Fourteen lithium pouch cells stand upright in a drone's battery case. Their soft lower edges must not rest on bare plastic. One support per battery, 20,000 a year.

The stack is 206 x 76 mm in plan and weighs 5.7 kg. The case's inside floor is 223 x 85 mm, with its corners cut off at 45 degrees about 10 mm in. The cells' tabs are soldered to a board above, which fixes their lower edges 3 mm over the floor. Hard landings reach 2 g, and the rotors shake the pack all the time. Pouches may differ slightly in height. The inside stays dry.

Pouch cells need an even, soft bed, so that their weight doesn't hang on the soldered tabs. A foam sheet does this, gives way under a cell that stands low, and is cut on a steel-rule die at almost no tool cost.

One piece lies under all fourteen cells, 204 x 76 mm; separate strips would have to be placed one by one. It ends 1 mm inside the stack at each end and clears the case's bevelled corners. A 3 mm sheet would just fill the gap under the cells, and that is too thin: it wouldn't be squeezed, so the weight would hang on the tabs until they gave, and a short cell wouldn't touch it at all. The sheet is therefore 4 mm thick, so that the gap squeezes it by 1 mm, in a soft grade that presses back with 4 to 7 kPa at that squeeze. At rest the cells need 5.7 x 9.81 = 56 N, or 3.6 kPa over the pad.

In a 2 g landing the stack presses with 5.7 x 9.81 x 2 = 112 N. Over 15,500 mm² that is 7 kPa, low enough for ordinary foam. The softest sheet allowed bears 62 N of it at its 1 mm squeeze and leaves 50 N to the 28 tabs, under 2 N each; the stiffest pushes them up at rest with 109 - 56 = 53 N, which is under 2 N each as well. The corners have a 2 mm radius.

The model, in build123d:

```python
"""Cell pad."""

import math
from build123d import *

DRAFT = 1.0  # mouldings


def tan(degrees):
    return math.tan(math.radians(degrees))


def inset(corners, by):
    """The outline of corners (x, y, radius) moved inward."""
    points = [Vector(c[0], c[1]) for c in corners]
    sense = math.copysign(1, sum(a.cross(b).Z for a, b in zip(points, points[1:] + points[:1])))
    moved = []
    for k, (corner, here) in enumerate(zip(corners, points)):
        come, go = (here - points[k - 1]).normalized(), (points[(k + 1) % len(points)] - here).normalized()
        place = here + Vector(-come.Y - go.Y, come.X + go.X) * (sense * by / (1 + come.dot(go)))
        radius = max(corner[2] - by * math.copysign(1, sense * come.cross(go).Z), 0.3) if corner[2:] and corner[2] else 0
        moved.append((place.X, place.Y, radius))
    return moved


def outline(corners):
    """A face through corners (x, y) or (x, y, radius)."""
    with BuildSketch() as sketch:
        with BuildLine():
            Polyline(*[c[:2] for c in corners], close=True)
        make_face()
        for x, y, radius in (c for c in corners if c[2:] and c[2]):
            fillet(sketch.vertices().sort_by_distance((x, y, 0))[0], radius)
    return sketch.face()


def oblong(x0, x1, y0, y1, r=0):
    return [(x0, y0, r), (x1, y0, r), (x1, y1, r), (x0, y1, r)]


def centred(size, r=2):
    return oblong(-size[0] / 2, size[0] / 2, -size[1] / 2, size[1] / 2, r)


def prism(corners, z0, z1, draft=DRAFT, on=Plane.XY):
    """The outline at z0, narrowing by the draft toward z1."""
    with BuildPart() as body:
        if draft:
            loft([on.offset(z0) * outline(corners), on.offset(z1) * outline(inset(corners, abs(z1 - z0) * tan(draft)))], ruled=True)
        else:
            extrude(on.offset(z0) * outline(corners), z1 - z0, dir=on.z_dir)
    return body.part


def plain(*solids):
    with BuildPart() as piece:
        for solid in solids:
            add(solid)
    return piece.part


CELL_PAD = (204, 76)
size = CELL_PAD
thick = 4  # before it is squeezed: the gap under the cells is 3

result = plain(prism(centred(size), 0, thick, 0))
```
